- Supports the free end of a short ball screw in a vertical slide, and takes the blow if the slide overruns.
- Datum: the screw's axis, and the block's face toward the nut.
- Base: flat, 22 mm below the axis, with walls 30.5 mm to each side. A flat cover lands 30 mm above the axis.
- Bearing: 17 mm outside, 6 wide, starting 1 mm behind the face. It must be able to move 1 mm each way as the screw warms.
- The screw ends 10 mm behind the face, with a 3 mm key socket that must stay reachable.
- Stop ring: 30 mm outside, 14 inside, bonded to the face.
- Load: up to 2,160 N on the stop ring, away from the nut.
- The block must go back to the same place after a screw change. 150 a year.

The bearing only steadies the screw, so its bore is 17 mm across and 8 deep: the 6 mm ring plus 1 mm each way. The stop ring's smaller hole keeps the bearing in. Behind it a 13 mm hole runs right through, so a key reaches the screw's end.

The block is milled from 6061, 54 wide, 52 high and 17 long. It fills the height from base to cover and clears the walls by 3.5 mm.

The overrun sizes the fixing. 2,160 N at 22 mm tips the block about its far edge. Two M4 screws stand 11 mm from that edge, so each takes 2,160 x 22 / 11 / 2 = 2,160 N, or 246 MPa. Their heads sit 20 mm down, which leaves a 32 mm grip.

Two 4 mm dowels take the shear at 86 MPa and restore the position. One has a round hole, the other a slot. Two M3 threads on top hold the cover.

The model, in CadQuery:

```python
"""Z tail block."""

import cadquery as cq

AXIS_H = 22
FLANGE_H = 30
COVER_HOLES = 28
FLOAT = 1  # the tail bearing has so much room each way in its bore, for the scatter and the warmth of the screw

# 12 x 5 screw, 200 W with brake
tail_ring = (6, 17, 6)
half = 27
m = 4
tail, tail_at = 17, (6, 13)
tail_holes, tail_dowels = ([(x, s * (half - 6.5)) for s in (-1, 1)] for x in tail_at)
cover_holes = [(tail / 2, s * COVER_HOLES / 2) for s in (-1, 1)]

PEG = 4
DOWEL_IN, SLOT_DEPTH = 9, 8  # a dowel is set so deep in the piece that keeps it; the second of each pair stands in a blind slot
SLOT_RUN, SLOT_PLAY = 3, 0.02  # the slot is so much longer and wider than its dowel
PITCH = {3: 0.5}
LOOSE = {4: 4.8}  # where a piece is aligned before it is tightened
SINK = {4: 8}  # counterbores

FOOT_GRIP = 32  # under the heads of the blocks' screws
PEG_HOLE = DOWEL_IN + 1


def tail_block():
    """The floating bearing slides in its bore, clear of the bumper and of the bore's floor; x = 0 is the face toward the nut."""
    block = (
        cq.Workplane("XY", origin=(0, 0, -AXIS_H))
        .box(tail, 2 * half, AXIS_H + FLANGE_H, centered=(False, True, False))
        .faces("<X")
        .workplane(origin=(0, 0, 0))
        .cboreHole(tail_ring[1] - 4, tail_ring[1], tail_ring[2] + 2 * FLOAT)
        .faces("<X")
        .edges("%CIRCLE")
        .chamfer(0.5)
    )

    block = (
        block.faces(">Z")
        .workplane(origin=(0, 0, FLANGE_H))
        .pushPoints(tail_holes)
        .cboreHole(LOOSE[m], SINK[m], FLANGE_H + AXIS_H - FOOT_GRIP)
    )

    # a reamed hole, and a slot in line with it, which sets the angle and leaves their distance free
    foot = cq.Workplane("XY", origin=(0, 0, -AXIS_H))
    reamed = foot.pushPoints(tail_dowels[:1]).circle(PEG / 2).extrude(PEG_HOLE)
    width = PEG + SLOT_PLAY
    slot = foot.pushPoints(tail_dowels[1:]).slot2D(SLOT_RUN + width, width, 90).extrude(SLOT_DEPTH)
    block = block.cut(reamed).cut(slot)

    # Blind tapped holes, drilled three pitches deeper than the thread.
    for d, depth in ((3, 6), (3 - PITCH[3], 6 + 3 * PITCH[3])):
        block = (
            block.faces(">Z")
            .workplane(origin=(0, 0, FLANGE_H))
            .pushPoints(cover_holes)
            .hole(d, depth)
        )
    return block


result = tail_block()
```
